The station's earth cables bolt to the breaker's frame at two places, and this part makes each of them. It extends a corner leg, which is an upright steel angle of 110 x 110 x 10 mm. Join it to the free edge of one flange, centred 350 mm above ground.

The cable lug has the NEMA two-hole pattern: 14.3 mm holes, 44.45 mm apart, one above the other. Fitters may put the lug on either face.

A fault sends 40 kA through the frame for up to 3 s, and the two connections share it. The site is outdoors, -30 to +40 °C, with heavy pollution, and nobody will clean or repaint the contact faces. We need 600 a year.

The contact face has to stay good outdoors without paint or upkeep, so the pad is bare stainless steel. The low-carbon grade 304L keeps its corrosion resistance beside the weld.

It is laser-cut from 10 mm plate, 60 x 100 mm. That is the thickness of the leg's flange, so both faces lie flush with it and a lug fits on either side. The edge toward the leg stays square, to be welded over its full 100 mm; the two outer corners are rounded to 8 mm.

The holes stand 36 mm out from the flange's edge. If the two pads share the fault evenly, the root carries 20,000 / (100 x 10) = 20 A/mm². The heating over 3 s is still to be tested.

The model, in build123d:

```python
"""Earth pad."""

from build123d import *

X = Vector(1, 0, 0)
STANDING = (Align.CENTER, Align.CENTER, Align.MIN)
NEMA_HOLE, NEMA_PITCH = 14.3, 44.45  # NEMA pad
EARTH_PAD = (60, 100, 10)


def outline(points, plane=Plane.XY):
    """A closed outline; a third number rounds that corner, or, if negative, chamfers it."""
    with BuildSketch(plane) as sketch:
        Polygon(*[point[:2] for point in points], align=None)
        for u, v, size in [point for point in points if len(point) == 3]:
            (fillet if size > 0 else chamfer)(sketch.vertices().sort_by_distance((u, v, 0))[0], abs(size))
    return sketch.sketch


def boss(diameter, places, way, length, mode=Mode.ADD):
    with Locations(*[Plane(place, z_dir=way).location for place in places]):
        Cylinder(diameter / 2, length, align=STANDING, mode=mode)


def drill(diameter, places, way, depth):
    boss(diameter, places, way, depth, Mode.SUBTRACT)


def about(size, middle=0):
    return middle - size / 2, middle + size / 2


width, height, thickness = EARTH_PAD
with BuildPart() as pad:
    extrude(outline([(0, -height / 2), (width, -height / 2, 8), (width, height / 2, 8), (0, height / 2)], Plane.YZ), thickness)
    drill(NEMA_HOLE, [(0, width - 24, z) for z in about(NEMA_PITCH)], X, thickness)  # NEMA pad, two holes

result = pad.part
```
